- Needed: 400 a year, one for each barn robot's drive axle.
- Job: keeps the inner rings of two 6206 ball bearings apart and passes the clamping force from one to the other.
- Axle: 30 mm, passing right through.
- Bearings: 16 wide, 41 from centre to centre. The inner rings have an outside diameter of about 40 and a 1 mm rounding at the bore.
- Around it: a second, still-standing sleeve with a bore of 55.
- Load: an M12 bolt in the axle's end draws the stack together with about 30 kN.
- It turns with the axle, at 6 rev/min, behind a shaft seal. Some damp may get in.

The length follows from the bearings: 41 - 16 = 25 mm. Both ends have to be square, or the clamping force would tilt the rings, so this is a turned piece, parted off from stainless 304 that will not rust onto the axle.

The bore is 30.2, so it slides over the bearing seat by hand. The wall is the real choice. An outside of 38 stays inside the 40 mm rings, so the spacer touches neither seals nor outer rings, and it clears the sleeve around it by 8.5 all round.

The rings' rounding leaves contact from 32 to 38 mm, which is 330 mm². 30 kN on that is 91 MPa, under half of what the steel bears before it yields. A plain tube is enough.

The model, in CadQuery:

```python
"""Axle spacer."""

import cadquery as cq

AXLE_SEATS = (0, 41)
AXLE_BEARING_T = 16
AXLE_SPACER_L = AXLE_SEATS[1] - AXLE_SEATS[0] - AXLE_BEARING_T

result = cq.Workplane("XY").circle(19).circle(15.1).extrude(AXLE_SPACER_L)
```
